This gear turns the wheel of a field robot at up to 110 rpm, driven by a small pinion. Positions run inboard from a collar on the wheel's shaft.

- Shaft seat: 20 mm, press fit, with the gear against the collar. A 6 x 6 x 14 key is centred at 8 mm, its top 12.5 mm from the axis.
- A bearing's inner ring starts at 17 mm.
- Pinion: 10 teeth, module 0.8, 20°, profile shift +0.4, full teeth from 2 to 13.5 mm, at 43.2 mm centres.
- The ratio is 9.8.
- The housing leaves a radius of 41.5 mm. Beyond 21 mm radius, it also limits the width to between 0.5 and 17 mm.
- Peak torque 26 N m, in grease.
- 40 a year.

The ratio asks for 98 teeth. With a shift of -0.4 against the pinion's +0.4, the centres stay at 0.8 x 108/2 = 43.2 mm. The tip diameter is 79.4 mm, which leaves 1.8 mm to the housing.

At peak, 26/0.0392/cos 20° = 706 N presses on the 11.5 mm where the pinion's teeth are full. With flank radii of 1.37 and 13.4 mm, the contact stress is about 1,340 MPa. Tempered steel would pit, so I take 16MnCr5, hob it and case-harden it. The bore is ground last, since hardening moves it.

The hub is 34 mm across and 16 mm long, wider than the teeth, so that the 14 mm key lies fully inside. At the keyway's corners 3.9 mm of wall is left.

Six 14 mm holes in the web take out 87 g. They leave 4.4 mm of rim under the tooth roots, more than five modules.

The model, in build123d:

```python
"""Gear. z runs outboard along the wheel's axis; the collar's face is at z = 29, so the brief's positions are 29 - z."""

import math
from build123d import *

MODULE = 0.8
GEAR_TEETH = 98
SHIFT = 0.4
BACKLASH = 0.05
GEAR_Z, GEAR_HUB_D, GEAR_HUB_Z, GEAR_BORE, GEAR_HOLES = (15, 27), 34, (13, 29), 20, (6, 14, 26.5)  # holes: count, diameter, radius
GEAR_KEY = dict(w=6, long=14, z=21, floor=6.5, top=12.8)  # DIN 6885 A 6 x 6 x 14
UP = (Align.CENTER, Align.CENTER, Align.MIN)


def sin(degrees):
    return math.sin(math.radians(degrees))


def cos(degrees):
    return math.cos(math.radians(degrees))


def tan(degrees):
    return math.tan(math.radians(degrees))


def circle_of(r, count, first=0):
    return [(r * cos(first + 360 * k / count), r * sin(first + 360 * k / count)) for k in range(count)]


def turned(outline):
    """A solid of revolution about z from its (radius, z) outline."""
    with BuildPart() as part:
        with BuildSketch(Plane.XZ):
            Polygon(*outline, align=None)
        revolve(axis=Axis.Z)
    return part.part


def involute_teeth(teeth, shift):
    """The outline of a 20 degree spur gear, with a tooth on +x."""
    pitch_r = MODULE * teeth / 2
    base, tip, root = pitch_r * cos(20), pitch_r + MODULE * (1 + shift), pitch_r + MODULE * (shift - 1.25)
    roll = lambda r: math.degrees(math.tan(math.acos(base / r)) - math.acos(base / r))
    half = math.degrees((MODULE * (math.pi / 2 + 2 * shift * tan(20)) - BACKLASH) / (2 * pitch_r)) + roll(pitch_r)
    low = max(base, root)
    radii = (low, (low + tip) / 2, tip)
    point = lambda r, a: (r * cos(a), r * sin(a))
    edges = []
    for k in range(teeth):
        mid = 360 * k / teeth
        rise, fall = ([point(r, mid + s * (half - roll(r))) for r in radii] for s in (-1, 1))
        foot = half - roll(low)
        edges += [Edge.make_three_point_arc(*rise), Edge.make_three_point_arc(rise[2], point(tip, mid), fall[2]), Edge.make_three_point_arc(*fall[::-1])]
        gap = [point(root, mid + foot), point(root, mid + 180 / teeth), point(root, mid + 360 / teeth - foot)]
        edges.append(Edge.make_three_point_arc(*gap))
        if base > root:
            edges += [Edge.make_line(fall[0], gap[0]), Edge.make_line(gap[2], point(low, mid + 360 / teeth - foot))]
    return Face(Wire(edges))


def bore_outline(d, z):
    return [(d / 2 + 0.3, z[0]), (d / 2, z[0] + 0.3), (d / 2, z[1] - 0.3), (d / 2 + 0.3, z[1])]


def keyed_bore(d, z, key):
    with BuildPart() as bore:
        add(turned([(0, z[0])] + bore_outline(d, z) + [(0, z[1])]))
        with Locations((0, 0, z[0])):
            Box(key["top"], key["w"], z[1] - z[0], align=(Align.MIN, Align.CENTER, Align.MIN))
    return bore.part


count, hole, radius = GEAR_HOLES
with BuildPart() as gear:
    with BuildSketch(Plane.XY.offset(GEAR_Z[0])):
        add(involute_teeth(GEAR_TEETH, -SHIFT))
        with Locations(*circle_of(radius, count, 30)):
            Circle(hole / 2, mode=Mode.SUBTRACT)
    extrude(amount=GEAR_Z[1] - GEAR_Z[0])
    with Locations((0, 0, GEAR_HUB_Z[0])):
        Cylinder(GEAR_HUB_D / 2, GEAR_HUB_Z[1] - GEAR_HUB_Z[0], align=UP)
    add(keyed_bore(GEAR_BORE, GEAR_HUB_Z, GEAR_KEY), mode=Mode.SUBTRACT)

result = gear.part
```
